- Gives a 40 g toy robot its grip on tables and smooth floors.
- Datum: the axle's line and the middle of the rim.
- Rim: 11.2 mm across and 2.6 mm wide, with a rib round its middle, 0.4 mm high and 0.9 mm wide.
- The axle runs 7.0 mm above the floor.
- The wheel turns in a pocket of 7.7 mm radius, 3.7 mm wide.
- Load: 0.11 N in play, 10 N when a child leans on the toy. It must not creep round or come off the rim.
- Fitted by hand, without glue.
- 400,000 a year, two to each toy.

Grip without glue calls for something elastic, stretched on. Injection moulded TPE does this in a short cycle, with no curing, and the finished ring strips off the mould's core although it has a groove inside.

The bore is 10.9 mm on an 11.2 mm rim, a stretch of just under 3 %. A groove inside, 0.9 mm wide, takes the rib and stops the tyre from walking sideways.

Outside it is 14 mm across, to suit the axle's height; the stretch adds about 0.1 mm to the radius, still 0.6 mm clear of the pocket. The wall is 1.55 mm, and 1.15 over the rib.

Twenty-four shallow grooves, 0.2 mm deep, cross the tread. The outer edges are chamfered by 0.25 mm.

The model, in build123d:

```python
"""Tyre. The axle's line is the z axis; z = 0 is one side face, and the middle of the rim lies at z = 1.3."""

from build123d import *

TYRE_R = 7.0
TYRE_W = 2.6
RIM_R = 5.6
RIM_RIB = (0.4, 0.9)
TREADS = 24
TYRE_STRETCH = 0.15
ABOVE = (Align.CENTER, Align.CENTER, Align.MIN)

high, wide = RIM_RIB
with BuildPart() as part:
    Cylinder(TYRE_R, TYRE_W, align=ABOVE)
    chamfer(part.edges().filter_by(GeomType.CIRCLE), 0.25)
    Cylinder(RIM_R - TYRE_STRETCH, TYRE_W, align=ABOVE, mode=Mode.SUBTRACT)
    with Locations((0, 0, TYRE_W / 2)):
        Cylinder(RIM_R + high - TYRE_STRETCH, wide, mode=Mode.SUBTRACT)
    with PolarLocations(TYRE_R + 0.12, TREADS, start_angle=180 / TREADS):
        Cylinder(0.32, TYRE_W, align=ABOVE, mode=Mode.SUBTRACT)

result = part.part
```
